This is the outer cover of a robot's right upper arm, which also limits the elbow. Take the point where the shoulder axis crosses the arm's middle plane as datum; the elbow axis lies 218 mm down the limb.

An aluminium spar, 34 wide and 6 thick, carries the arm. It lies from 0 to 6 mm outward of the plane, runs from 31 behind the shoulder axis to 17 past the elbow, and has M4 threads 25 mm to each side of the shoulder axis. Its four main screws, within 17 mm of that axis, go in from outside.

The forearm's spar swings 2 to 8 mm inward of the plane, with a root 26 wide and 30 long. It must stop at bends of 62 and 90 degrees, against 30 N on a hand 340 mm away. The forearm leaves a space 59 in diameter and 53 wide for the elbow. The elbow's clutch, 32 in diameter, lies round its axis from 14 inward to 23 outward. At the shoulder the cover turns in a 75 mm recess whose floor is 54 inward. In the recess's middle a 58 mm hub stands up to 43 inward, and the bearing housing and shaft flange, 52 in diameter, reach on to the plane. A cap snaps into a 60 mm bore outside, 8.5 deep, and catches behind it. Sixty a year.

The spar takes the load, so the cover can be a thin shell. Its free curves, guides and stops come in one piece from sintered PA12, with a 2.5 mm wall, filled and painted.

At the shoulder a barrel of 72 mm leaves 1.5 mm all round in the recess and ends 3 mm above its floor. A web 5 mm thick lies on the spar's outer face and takes the two M4 screws. Its 37 mm opening lets the four main screws through. Two ribs and a slot with 0.5 mm of play steady the spar further down.

The elbow's knuckle is 57 mm in diameter and 51 mm wide. The forearm's root swings in a slot cut in it, whose ends are the stops. There the wall is thickened inward to a radius of 21.5 mm. The hand's 30 N gives 10.2 N m, or about 480 N at 21 mm from the axis, on some 50 mm² of nylon: 10 MPa.

CAD program (CadQuery, mm):

```python
"""Right upper arm. The origin is the brief's datum; x runs down the limb and z forward.
It is drawn as the left arm, with y outward, and mirrored at the end, so on the result outward is -y."""

import math
import cadquery as cq

UPPER_ARM = 218
UPPER_ANGLE, FORE_ANGLE = 28, 90
CAP_GRIP = 8.5
SHOULDER_CAP_BORE = 60
ARM_WALL = 2.5
SHOULDER_D, SHOULDER_IN, SHOULDER_OUT, SHOULDER_BLEND = 72, -51, 41, 8  # the barrel and its ends, from the arm's middle plane
ELBOW_D = 57
KNUCKLE_HALF = 25.5
UPPER_ROWS = [(0, -32, 32, -30, 29, 3), (45, -31, 32, -33, 27, 3), (90, -28, 31, -37, 25, 3), (140, -25, 28, -33, 23, 3), (185, -24, 24, -25, 22, 3), (218, -23, 23, -21, 21, 3)]
SPAR_T = 6
SPAR_W = 34
FORE_ROOT = (30, 26)
SPAR_PLAY = 0.5
FRICTION_T = 2
FORE_SPAR_Y = -FRICTION_T - SPAR_T
UPPER_SCREWS = (-25, 25)
ELBOW_RANGE = (FORE_ANGLE - UPPER_ANGLE, 90)
ELBOW_STOP_R = 21.5


def polar(r, degrees):
    return r * math.cos(math.radians(degrees)), r * math.sin(math.radians(degrees))


def between(rows, at):
    """A table's row at any station, on a smooth curve through its rows."""
    k = min(max(sum(row[0] <= at for row in rows) - 1, 0), len(rows) - 2)
    before, a, b, after = rows[max(k - 1, 0)], rows[k], rows[k + 1], rows[min(k + 2, len(rows) - 1)]
    h = b[0] - a[0]
    t = (at - a[0]) / h
    return [(1 + 2 * t) * (1 - t) ** 2 * a[i] + t * t * (3 - 2 * t) * b[i]
            + h * t * (1 - t) * ((1 - t) * (b[i] - before[i]) / (b[0] - before[0]) - t * (after[i] - a[i]) / (after[0] - a[0])) for i in range(1, len(a))]


def oval(angle, half, depth, fullness):
    """Radius of a section that is an ellipse at fullness 2 and squarer above; the angle counts from the back."""
    return (abs(math.sin(angle) / half) ** fullness + abs(math.cos(angle) / depth) ** fullness) ** (-1 / fullness)


def limb_section(x, y0, y1, z0, z1, fullness):
    angles = [k * math.pi / 10 for k in range(20)]
    radii = [oval(a, 1, 1, fullness) for a in angles]
    points = [cq.Vector(x, (y0 + y1 + (y1 - y0) * r * math.sin(a)) / 2, (z0 + z1 - (z1 - z0) * r * math.cos(a)) / 2) for a, r in zip(angles, radii)]
    return cq.Wire.assembleEdges([cq.Edge.makeSpline(points, periodic=True, parameters=angles + [2 * math.pi])])


def limb(rows, start, end, wall=0):
    """A smooth solid along x through rows; with wall, the room inside it."""
    stations = [start + (end - start) * k / 9 for k in range(10)]
    sections = [(x, *between(rows, x)) for x in stations]
    return cq.Workplane(obj=cq.Solid.makeLoft([limb_section(x, y0 + wall, y1 - wall, z0 + wall, z1 - wall, n) for x, y0, y1, z0, z1, n in sections]))


def block(x0, x1, y0, y1, z0, z1):
    return cq.Workplane(origin=(x0, y0, z0)).box(x1 - x0, y1 - y0, z1 - z0, centered=False)


def drum(d, x, y0, y1):
    return cq.Workplane("XZ", origin=(x, y1, 0)).circle(d / 2).extrude(y1 - y0)


def make_left_upper_arm():
    inner_d, (least, most) = SHOULDER_D - 2 * ARM_WALL, ELBOW_RANGE
    arm = (
        drum(SHOULDER_D, 0, SHOULDER_IN, SHOULDER_OUT)
        .union(limb(UPPER_ROWS, 0, UPPER_ARM))
        .edges()
        .filter(lambda e: e.geomType() == "BSPLINE" and e.BoundingBox().xmax < SHOULDER_D)
        .fillet(SHOULDER_BLEND)
        .union(drum(ELBOW_D, UPPER_ARM, -KNUCKLE_HALF, KNUCKLE_HALF))
    )

    room = limb(UPPER_ROWS, 10, UPPER_ARM - 10, ARM_WALL)
    for x in (110, 180):  # two ribs guide the spar
        room = room.cut(block(x, x + 3, -13, 19, -50, 50))
    arm = (
        arm.cut(room)
        .cut(drum(inner_d, 0, SHOULDER_IN, SHOULDER_OUT - CAP_GRIP))
        .cut(drum(SHOULDER_CAP_BORE, 0, 0, SHOULDER_OUT))
        .cut(drum(ELBOW_D - 2 * ARM_WALL, UPPER_ARM, -KNUCKLE_HALF, KNUCKLE_HALF))
    )

    # thickens the knuckle at the elbow's stops
    stops = (
        cq.Workplane("XZ", origin=(UPPER_ARM, -SPAR_PLAY, 0))
        .circle(ELBOW_D / 2 - 1)
        .circle(ELBOW_STOP_R)
        .extrude(2 - FORE_SPAR_Y)
    )
    # the web that the spar is screwed to
    web = (
        cq.Workplane("XZ", origin=(0, SPAR_T, 0))
        .circle(SHOULDER_D / 2 - 1)
        .circle(18.5)
        .pushPoints([(x, 0) for x in UPPER_SCREWS])
        .circle(2.25)
        .extrude(-5)
    )
    spar = block(40, UPPER_ARM + 40, -SPAR_PLAY, SPAR_T + SPAR_PLAY, -SPAR_W / 2 - SPAR_PLAY, SPAR_W / 2 + SPAR_PLAY)

    # the slot that the forearm's spar swings in; its ends are the elbow's stops
    low, high = cq.Vector(*polar(FORE_ROOT[1] / 2, least - 90)), cq.Vector(*polar(FORE_ROOT[1] / 2, most + 90))
    corners = [low, low + cq.Vector(*polar(45, least)), high + cq.Vector(*polar(45, most)), high]
    slot = (
        cq.Workplane("XZ", origin=(UPPER_ARM, 0, 0))
        .polyline([(p.x, p.y) for p in corners])
        .close()
        .extrude(SPAR_PLAY - FORE_SPAR_Y)
    )
    return arm.union(stops).union(web).cut(spar).cut(slot)


result = make_left_upper_arm().mirror("XZ")
```
